- Last intermediate gear of a small servo, and the most heavily loaded one: 0.17 N m at stall, 168 rpm free.
- Turns on a fixed 1.5 mm steel pin. Datum: its lower resting face, z = 0, on the end of another gear.
- Driven by an acetal pinion: 9 teeth, module 0.45, 20°, shift +0.4, 8.55 mm toward -y, z = 6.0 to 10.25. Ratio 29:9.
- Drives an acetal wheel: 28 teeth, module 0.6, 25°, shift -0.05, 11.1 mm toward +y, z = 0 to 6. Ratio 28:9. That wheel's 7.1 mm hub continues upward.
- Two 1.6 mm screws pass 8.0 mm from the pin's axis.
- A fixed boss, 3.6 mm wide, comes down from above to z = 8.85; float 0.35 mm.
- Greased, indoors. We need 200,000 yearly.

Tooth strength decides this gear. The lower mesh carries 0.16 N m (0.17 less friction) / 2.7 mm = 60 N, and estimated root stresses at stall reach 60 MPa on the pinion and 78 MPa on the wheel. Plain acetal yields at 65 MPa, so the gear is nylon with 30% glass, good for about 100 MPa when moist. The estimate remains to be tested.

The 29-tooth wheel is 13.6 mm across. It clears the screws by 0.4 mm and the output hub by 0.7 mm, so it can hardly grow. Its face is 3.3 mm instead.

The pinion is 6.6 mm long for a 6 mm mating wheel, which puts the upper wheel 0.6 mm above that one. A dish 5.2 mm wide and 1.4 mm deep takes in the fixed boss and leaves the float.

In the mould, the three gates round the dish stand over gaps of the pinion, so the flows meet inside its teeth and not at their roots.

The model, in build123d:

```python
"""Third gear."""

import math
from collections import namedtuple
from build123d import *

LEAD_IN = 0.3  # chamfer at the bore's lower end
Stage = namedtuple("Stage", "module pinion wheel pressure_angle shift pinion_addendum wheel_addendum clearance backlash")
STAGE_3 = Stage(0.45, 9, 29, 20, 0.4, 1.3, 0.65, 0.25, 0.07)
STAGE_4 = Stage(0.6, 9, 28, 25, 0.05, 1.1, 0.75, 0.25, 0.07)
GEAR_BORE = 1.56
WHEEL_GAP = 0.6
THIRD_FACE, THIRD_DISH_D, THIRD_DISH_H = 3.3, 5.2, 1.4
OUTPUT_FACE = 6
THIRD_PINION_FACE = OUTPUT_FACE + WHEEL_GAP
THIRD_H = THIRD_PINION_FACE + THIRD_FACE
ON_BASE = (Align.CENTER, Align.CENTER, Align.MIN)
FROM_TOP = (Align.CENTER, Align.CENTER, Align.MAX)


def level(z):
    return Plane.XY.offset(z)


def polar(radius, radians):
    return radius * math.cos(radians), radius * math.sin(radians)


def gear_plan(stage, teeth, shift, addendum, dedendum, thinning=0):
    """An involute spur gear with fully rounded roots; a tooth points along +x."""
    pressure, step = math.radians(stage.pressure_angle), 2 * math.pi / teeth
    pitch_r = stage.module * teeth / 2
    base_r, tip_r, root_r = pitch_r * math.cos(pressure), pitch_r + stage.module * addendum, pitch_r - stage.module * dedendum

    def roll(r):
        return math.sqrt(max((r / base_r) ** 2 - 1, 0))

    def half(rolled):
        """Half the angle that the tooth takes up where its involute has rolled so far."""
        return (math.pi / 2 + 2 * shift * math.tan(pressure) - thinning / stage.module) / teeth + math.tan(pressure) - pressure - rolled + math.atan(rolled)

    def flank(rolled, turn=0, side=1):
        return polar(base_r * math.hypot(1, rolled), turn + side * half(rolled))

    # the root's round touches both flanks; where it lies under the base circle it undercuts them
    round_r = 0
    for _ in range(20):
        round_r = base_r * (step / 2 - half(roll(root_r + round_r)))
    foot, tip = max(roll(root_r + round_r) - round_r / base_r, 0), roll(tip_r)
    rolls = [foot + (tip - foot) * math.sqrt(k / 6) for k in range(7)]
    with BuildLine() as tooth:
        for side in (-1, 1):
            Spline(*[flank(rolled, side=side) for rolled in rolls])
        ThreePointArc(flank(tip, side=-1), (tip_r, 0), flank(tip))
        ThreePointArc(flank(foot), polar(root_r, step / 2), flank(foot, step, -1))
    with BuildSketch() as plan:
        add(Face(Wire([place * edge for place in PolarLocations(0, teeth).local_locations for edge in tooth.edges()])))
    return plan.sketch


def pinion_plan(stage):
    return gear_plan(stage, stage.pinion, stage.shift, stage.pinion_addendum, stage.wheel_addendum + stage.clearance)


def wheel_plan(stage):
    return gear_plan(stage, stage.wheel, -stage.shift, stage.wheel_addendum, stage.pinion_addendum + stage.clearance, stage.backlash)


def mouth(d, size=LEAD_IN, down=False, mode=Mode.SUBTRACT):
    """The lead-in of a hole that runs up (or down) from the present places."""
    if down:
        Cone(d / 2, d / 2 + size, size, align=FROM_TOP, mode=mode)
    else:
        Cone(d / 2 + size, d / 2, size, align=ON_BASE, mode=mode)


with BuildPart() as gear:
    with BuildSketch():
        add(pinion_plan(STAGE_4))
    extrude(amount=THIRD_PINION_FACE)
    with BuildSketch(level(THIRD_PINION_FACE)):
        add(wheel_plan(STAGE_3))
    extrude(amount=THIRD_FACE)
    with Locations((0, 0, THIRD_H)):
        Cone(THIRD_DISH_D / 2 - 0.1, THIRD_DISH_D / 2, THIRD_DISH_H, align=FROM_TOP, mode=Mode.SUBTRACT)
    Cylinder(GEAR_BORE / 2, THIRD_H, align=ON_BASE, mode=Mode.SUBTRACT)
    mouth(GEAR_BORE)

result = gear.part
```
